- Hangs a gearmotor under the flat deck of a two-wheel robot car.
- Datum: the wheel axle's height, midway between the gearmotor's two bolts.
- Gearmotor: two horizontal M3 x 30 bolts, 8.75 mm above and below the datum. They stand 11.4 mm out of its flat side, for this part and standard nuts (5.5 mm over flats, 2.4 mm high).
- Deck: 3 mm sheet. Two M3 screws come down through it, 4 mm either side of the bolts' vertical line, and reach 5 mm below it.
- The deck should sit as low as it can while the upper nut still turns under it.
- Wheel load: 2 N upward, 39 mm outboard of the deck screws and 20.4 mm behind the bolts' vertical line; at stall also 2.4 N forward, or backward in reverse, at the floor, 33 mm below the axle.
- The joint is undone often in class, so its threads must last.
- 8,000 a year; no special tooling.

Bolts from the side and screws from above must meet in one small piece, and its threads must survive pupils. I saw it from 5 x 15 mm aluminium bar, then drill and tap it. A moulding would need a tool and inserts.

- **Height.** An M3 nut's corner reaches 8.75 + 3.18 = 11.93 mm above the datum. The top is at 12.2 mm, so the nut just turns. The bottom is at -11.2 mm.
- **Thickness.** 5 mm leaves 1 mm of metal each side of the M3 threads, and the bolts still pass right through their nuts.
- **Threads.** They are 6 mm deep for 5 mm of screw, in holes drilled 8.5 mm deep. They pass the 3.2 mm bolt hole with 0.9 mm between.
- **Load.** The wheel tips the block with 2 x 36.5 = 73 N mm about its outer edge, 2.5 mm from the screws, so each pulls about 15 N. The wheel also stands 20.4 mm behind the bolts' line, so 12.9 mm behind the block's rear edge, which tips the block with 2 x 12.9 = 26 N mm about that edge; a stall in reverse adds 2.4 x 45.2 = 108 N mm the same way. The front screw, 11.5 mm from that edge, then pulls about 12 N more. That is little for M3, but the foot is narrow, and loose screws let the wheel lean.

CAD program (build123d, mm):

```python
"""Motor block."""

from math import cos, radians, sin
from build123d import *

M3_CLEAR = 3.2
BOLT_PITCH = 17.5
BLOCK_T, BLOCK_W, BLOCK_TOP, BLOCK_SCREW_PITCH = 5, 15, 12.2, 8  # the upper nut turns freely under the deck
BLOCK_BOTTOM, BLOCK_THREAD, BLOCK_DRILLED, M3_TAP_DRILL = -11.2, 6, 8.5, 2.5
PITCH = 2.54


def row(ways, x=0, y=0, turn=0, pitch=PITCH):
    steps = [(k - (ways - 1) / 2) * pitch for k in range(ways)]
    return [(x + s * cos(radians(turn)), y + s * sin(radians(turn))) for s in steps]


BASE = (Align.CENTER, Align.CENTER, Align.MIN)

with BuildPart() as block:
    with Locations((0, 0, BLOCK_BOTTOM)):
        Box(BLOCK_T, BLOCK_W, BLOCK_TOP - BLOCK_BOTTOM, align=BASE)
    with BuildSketch(Plane.YZ):
        with Locations(*row(2, turn=90, pitch=BOLT_PITCH)):
            Circle(M3_CLEAR / 2)
    extrude(amount=BLOCK_T, both=True, mode=Mode.SUBTRACT)
    with Locations(*[(x, y, BLOCK_TOP) for x, y in row(2, turn=90, pitch=BLOCK_SCREW_PITCH)]):
        Hole(3 / 2, BLOCK_THREAD)
        Hole(M3_TAP_DRILL / 2, BLOCK_DRILLED)

result = block.part
```
